On each side of a robot base a rocker swings beside a frame wall, and two rubber buffers above it end its travel. We need the piece that holds those buffers, 2,000 a year. Take the rocker's pivot axis and the wall's outer face as datum. The buffers have M6 studs 6 mm long and sit 100 mm ahead of the axis and 68 mm behind it, 23.2 mm from the wall, with their seats 49.8 mm above the axis. The wall is 4.76 mm thick, with slots for 20 mm tabs 90 mm ahead and 45 mm behind. A 9.5 mm cheek plate, 50 mm wide, stands 46.2 mm from the wall, centred on the axis, with one 20 mm slot; the piece must tie it to the wall. From 37 mm behind the axis a sheet stands 41.7 mm from the wall. Either buffer can push up with 2 kN.

The piece is a bracket for two upward pushes and a tie for the cheek. One flat plate does both, laser-cut from 6.35 mm S235 and welded in.

It is 196 mm long, 14 mm past each buffer, and 35 mm deep, which clears the sheet behind. In the middle a 50 mm wide lobe reaches the cheek, and a 20 mm tab goes through it. Two more tabs enter the wall, so the plate sets the cheek's distance before welding.

Thickness comes from the buffers. The push spreads at about 45 degrees toward the wall, and on the short side the plate ends after 14 mm, so some 37 mm of width carries it. The stress is 2,000 × 23.2/(37 × 6.35²/6) = 187 MPa, below S235's 235. At 4.76 mm it would be 332 MPa and yield. The stud holes are tapped M6 right through, which uses the whole stud.

The model, in FreeCAD:

```python
"""Stop shelf.

x = 0 is the pivot's axis, with the front at -x; y = 0 is the wall's outer face; z = 0 is the middle of the plate's thickness, 53 above the axis.
WALL_Y, CHEEK_Y, BUFFER_Y and SHELF_Y count from the robot's middle.
"""

import FreeCAD as App
import Part
from FreeCAD import Vector

PLATE = 4.76
SHELF_T = 6.35
PAD_T = 9.53
WALL_Y = 160
WALL_OUT = WALL_Y + PLATE
TAB_W = 20
SHELF_TABS_X = (-90, 45)
CHEEK_Y = 211
CHEEK_W = 50
BUFFER_ARMS = (-100, 68)
BUFFER_Y = 188
SHELF_Y = 200
SHELF_END = 14


def holes(points, d):
    """Cylinders that cut round holes through the shelf."""
    return [Part.makeCylinder(d / 2, SHELF_T, Vector(x, y, -SHELF_T / 2)) for x, y in points]


def foot_tabs(points, width=TAB_W):
    """Tabs that reach into the wall from points on the plate's edge against it."""
    return [Part.makeBox(width, PLATE, SHELF_T, Vector(x - width / 2, y - PLATE, -SHELF_T / 2)) for x, y in points]


shelf = Part.makeBox(
    BUFFER_ARMS[1] - BUFFER_ARMS[0] + 2 * SHELF_END,
    SHELF_Y - WALL_OUT,
    SHELF_T,
    Vector(BUFFER_ARMS[0] - SHELF_END, 0, -SHELF_T / 2),
)
corners = [
    e for e in shelf.Edges
    if e.BoundBox.ZLength > SHELF_T / 2 and e.CenterOfMass.y > (SHELF_Y - WALL_OUT) / 2
]
shelf = shelf.makeFillet(6, corners)

cheek = Part.makeBox(CHEEK_W, CHEEK_Y - WALL_OUT, SHELF_T, Vector(-CHEEK_W / 2, 0, -SHELF_T / 2))
tab = Part.makeBox(TAB_W, CHEEK_Y + PAD_T - WALL_OUT, SHELF_T, Vector(-TAB_W / 2, 0, -SHELF_T / 2))
shelf = shelf.multiFuse([cheek, tab] + foot_tabs([(x, 0) for x in SHELF_TABS_X])).removeSplitter()
shelf = shelf.cut(holes([(x, BUFFER_Y - WALL_OUT) for x in BUFFER_ARMS], 6))

result = shelf
Part.show(result)
```
